- White outer wall round the base of a 60 kg ward robot; carries bumpers and floor sensors.
- Datum: floor and robot axis; 0 degrees is forward.
- Inside: a chassis plate of 262 mm radius at 110 to 115 mm height, with sensor leads passing outside it. Six mounts are bonded to the skirt at 30, 90 … 330 degrees.
- Bumpers, front and rear: 26 mm high, centred at 86 mm height, M4 screws at 0 and ±45 degrees from each middle. Leads of 3 mm enter at 25 and 205 degrees.
- A rubber band, 5 mm thick, sits from 109 to 141.5 mm height, flush with a shell of 280 mm radius.
- That shell starts at 142 mm, inside radius 277 mm, and laps over the skirt.
- Six sensor spigots of 17.7 mm pass through skirt and band at 125 mm height, at 36, 84, 156, 204, 276 and 324 degrees.
- A bumper pushes with up to 250 N. Wiped with disinfectant. 100 a year.

A ring of 560 mm is too large to mould for 100 robots a year. I form it from ABS sheet over a drum, cut off top and bottom, and drill it. Both bands of the wall lean in by about 1.5 degrees toward the top, so it comes off the tool.

The wall is 3 mm thick and runs from 56 to 152 mm height. Its lower band, about 280 mm in radius, carries the bumpers. Above 102 mm it steps in by 3.5 mm; the rubber band wraps the wall above this step and ends flush with the shell. The top edge, at 274.7 mm, slips 2.3 mm inside the shell, so no gap shows.

Level with the chassis plate, some 10 mm remain inside the wall for the leads. Sensor holes are 18 mm, bumper holes 4.5 and lead holes 6. A closed ring has no seam for a bumper's push to open, but its give between the mounts has to be tested at 250 N.

The part in build123d (millimetres):

```python
"""Skirt."""

import math
from build123d import *

ADD = Mode.ADD
CUT = Mode.SUBTRACT
CLEAR = {3: 3.4, 4: 4.5, 5: 5.5, 6: 6.6, 8: 9.0}


def sin(a):
    return math.sin(math.radians(a))


def cos(a):
    return math.cos(math.radians(a))


WALL = 3
SKIRT, SKIRT_BLEND = [(280.5, 56), (279.3, 102), (275.8, 107.5), (274.7, 152)], 8
RING_R = 275.4
BUMPER_Z = 86
BUMPER_SCREW_ANGLES = [end + a for end in (0, 180) for a in (-45, 0, 45)]
BUMPER_LEAD_ANGLES = (25, 205)
WHEEL_ANGLES = (60, 180, 300)
CLIFF_ANGLES = [a + side for a in WHEEL_ANGLES for side in (-24, 24)]
CLIFF_Z = 125
CLIFF_HOLE = 18


def rod(d, a, b, at=((0, 0),), on=Plane.XY, mode=ADD):
    """Round bosses or holes from a to b along the plane's normal."""
    with BuildSketch(on.offset(a)) as s:
        with Locations(*at):
            Circle(d / 2)
    extrude(s.sketch, b - a, dir=on.z_dir, mode=mode)


def outline(points):
    """A face through (x, y) or (x, y, corner radius)."""
    with BuildSketch() as s:
        with BuildLine():
            Polyline(*[p[:2] for p in points], close=True)
        make_face()
        for p in points:
            if len(p) > 2:
                fillet(s.vertices().sort_by_distance((*p[:2], 0))[0], p[2])
    face = s.sketch.face()
    return face if face.normal_at().Z > 0 else -face


def turned(points, mode=ADD):
    revolve(Plane.XZ * outline(points), Axis.Z, mode=mode)


def shifted(points, d):
    """A polyline moved d to its right."""
    ways = [(Vector(b[:2]) - Vector(a[:2])).normalized() for a, b in zip(points, points[1:])]
    rights = [Vector(w.Y, -w.X) for w in ways]
    moved = [Vector(p[:2]) + (m + n) * (d / (1 + m.dot(n))) for p, m, n in zip(points, rights[:1] + rights, rights + rights[-1:])]
    return [(v.X, v.Y) for v in moved]


def wall_plane(r, z, lean, angle):
    """On a round wall that leans in by lean: x level, y upward, z outward."""
    return Plane((r * cos(angle), r * sin(angle), z), x_dir=(-sin(angle), cos(angle), 0), z_dir=(cos(lean) * cos(angle), cos(lean) * sin(angle), sin(lean)))


def on_skirt(angle):
    (r0, z0), (r1, z1) = SKIRT[:2]
    return wall_plane(r0 + (r1 - r0) * (BUMPER_Z - z0) / (z1 - z0), BUMPER_Z, math.degrees(math.atan2(r0 - r1, z1 - z0)), angle)


CLIFFS = [wall_plane(RING_R, CLIFF_Z, 0, a) for a in CLIFF_ANGLES]

(low, knee, step, top), inner = SKIRT, shifted(SKIRT, -WALL)
with BuildPart() as p:
    turned([low, (*knee, SKIRT_BLEND), (*step, SKIRT_BLEND - WALL), top,
            (inner[3][0], top[1]), (*inner[2], SKIRT_BLEND), (*inner[1], SKIRT_BLEND - WALL), (inner[0][0], low[1])])
    for angles, d in ((BUMPER_SCREW_ANGLES, CLEAR[4]), (BUMPER_LEAD_ANGLES, 6)):
        for a in angles:
            rod(d, -5, 2, on=on_skirt(a), mode=CUT)
    for on in CLIFFS:
        rod(CLIFF_HOLE, -5, 2, on=on, mode=CUT)

result = p.part
```
